- Carries a robot's forearm on the elbow, lets it roll, and meets the elbow's end stop.
- Datum: elbow axis y; z to the hand, x up. Fixed cheeks at y = ±10, joined above the stop bar from radius 21.5.
- Cross sleeve on y: Ø12 press seat from y −9 to 8, with a Ø14 shoulder beyond.
- Forearm stem Ø10 on z, in two Ø12 bushes: one 8 long from z = 28, one flanged at z = 59. Its Ø5 tip takes a clip near z = 24, pushed on from the side. A Ø4 pin at z = 43 stands out to 9 from the axis toward −x; roll must end at ±32°.
- Stop bar Ø6: its centre moves round the axis at radius 17.5, from x −17.1, z 3.9 to x 0.3, z −17.5. The part must land on it at both ends.
- Shock absorber M10 × 1, 40 long, along z at x = −17.5, case front at z = 10.4; 750 N.
- Sideways knock: 30 N at z = 380.
- 5 a year.

The bores for stem and sleeve set the forearm's alignment, so this is aluminium 6061, turned to Ø18 and then milled. That leaves 1 mm to each cheek.

The absorber's boss is milled from a flange left in turning. It has 12 mm of M10 thread, of which the absorber fills 8.6 mm, and its rear face, at z = 6.9, is the first landing for the stop bar. Behind z = −10 I cut the body away except for a nose at x > 3.3, which is the second. The heel left beside it clears the bar by 1 mm.

The stem's clip goes in through a window 10.8 × 5 mm. The window runs up and down, so the cheeks that remain lie at the sides, where a knock loads them: 10.7 N m over 13.7 mm is 780 N, about 22 MPa. The absorber loads them more: its 750 N at 17.5 mm bends them up and down with 13.1 N m, and their section modulus of 110 mm³ makes that about 120 MPa. 6061 in temper T6 yields at about 275 MPa, so they hold.

Two slots, turned 32° each way, form the roll stop for the pin. A 2.5 mm hole opposite lets the pin be driven out, once the absorber is unscrewed: it lies 3.5 mm beyond the pin's end. The part is anodised black.

The model, in build123d:

```python
"""Centre link."""

import math
from build123d import *

BASE = (Align.CENTER, Align.CENTER, Align.MIN)
LEAD_IN = 0.4
FLEXION_STOPS = (8, 112)
ROLL_STOP = 32
PIN_EDGE = 0.3
STOP_BAR, STOP_R, STOP_ANGLE = (6, 40), 17.5, 21  # across the fixed cheeks, behind and below the elbow axis; it ends the elbow's travel both ways
LINK_D, LINK_TAIL, LINK_HEEL, LINK_END, LINK_FLAT, LINK_FLAT_W = 18, 19, 10, 59, 8, 16  # behind the heel only a nose is left, for the stop bar
ABSORBER_THREAD = 10
ABSORBER_BOSS_END = 19
LINK_SLEEVE_D = 12
STEM_D = 10
STEM_BUSH = (12, 18, 10)
CLIP_SLOT = (20, 25)
LINK_BORE_END = 28
STEM_WAY = 5.5
WINDOW_W = 10.8
LINK_EDGE = 0.8
STOP_PIN = (4, 10)
STOP_PIN_Z = 43
STOP_SLOT = (5, 12)
DRIFT_HOLE = 2.5


def sin(degrees):
    return math.sin(math.radians(degrees))


def cos(degrees):
    return math.cos(math.radians(degrees))


BOSS_FACE = STOP_R * sin(STOP_ANGLE - FLEXION_STOPS[0]) + STOP_BAR[0] / 2
NOSE_FACE = STOP_BAR[0] / 2 - STOP_R * cos(STOP_ANGLE - FLEXION_STOPS[1])


def link_window():
    """Through it the stem's clip is set; the cheeks left on either side take a sideways knock on the hand."""
    with BuildSketch(mode=Mode.PRIVATE) as window:
        with Locations((0, sum(CLIP_SLOT) / 2)):
            RectangleRounded(WINDOW_W, CLIP_SLOT[1] - CLIP_SLOT[0], 1.6)
    return window.sketch


def stop_slot(way):
    """One half of the slot for the stop pin, as it lies before it is turned to that end of the roll. Its floor is level with the stem."""
    width, length = STOP_SLOT
    with BuildSketch(Plane.YZ.offset(-STEM_D / 2), mode=Mode.PRIVATE) as slot:
        with Locations((way * (length - STOP_PIN[0]) / 2, STOP_PIN_Z)):
            SlotOverall(length, width)
    return slot.sketch


def absorber_boss():
    with BuildSketch(mode=Mode.PRIVATE) as boss:
        SlotCenterPoint((-STOP_R / 2, 0), (0, 0), LINK_D)
    return boss.sketch


with BuildPart() as link:
    with Locations((0, 0, -LINK_TAIL)):
        Cylinder(LINK_D / 2, LINK_TAIL + LINK_END, rotation=(0, 0, 90), align=BASE)
    chamfer(link.edges().filter_by(GeomType.CIRCLE), LINK_EDGE)
    extrude(Pos(0, 0, BOSS_FACE) * absorber_boss(), ABSORBER_BOSS_END - BOSS_FACE)
    with Locations((-STOP_R, 0, ABSORBER_BOSS_END)):
        Hole(ABSORBER_THREAD / 2, ABSORBER_BOSS_END)
    with Locations((NOSE_FACE, 0, -LINK_HEEL)):
        Box(LINK_D, LINK_D, LINK_TAIL, align=(Align.MAX, Align.CENTER, Align.MAX), mode=Mode.SUBTRACT)
    with Locations((0, LINK_FLAT, 0)):
        Box(3 * LINK_D, LINK_D, LINK_FLAT_W, align=(Align.CENTER, Align.MIN, Align.CENTER), mode=Mode.SUBTRACT)
    with Locations(Pos(0, LINK_FLAT, 0) * Rot(-90, 0, 0)):
        CounterSinkHole(LINK_SLEEVE_D / 2, LINK_SLEEVE_D / 2 + PIN_EDGE, LINK_D, 90)
    with Locations((0, 0, LINK_END)):
        CounterSinkHole(STEM_BUSH[0] / 2, STEM_BUSH[0] / 2 + LEAD_IN, LINK_END - LINK_BORE_END, 90)
        Hole(STEM_WAY / 2, LINK_END - CLIP_SLOT[1] + 1)
    extrude(Plane.YZ * link_window(), LINK_D, both=True, mode=Mode.SUBTRACT)
    for way in (1, -1):
        extrude(Rot(0, 0, way * ROLL_STOP) * stop_slot(way), -LINK_D, mode=Mode.SUBTRACT)
    with Locations(Pos(LINK_D / 2, 0, STOP_PIN_Z) * Rot(0, 90, 0)):
        Hole(DRIFT_HOLE / 2, LINK_D / 2)

result = link.part
```
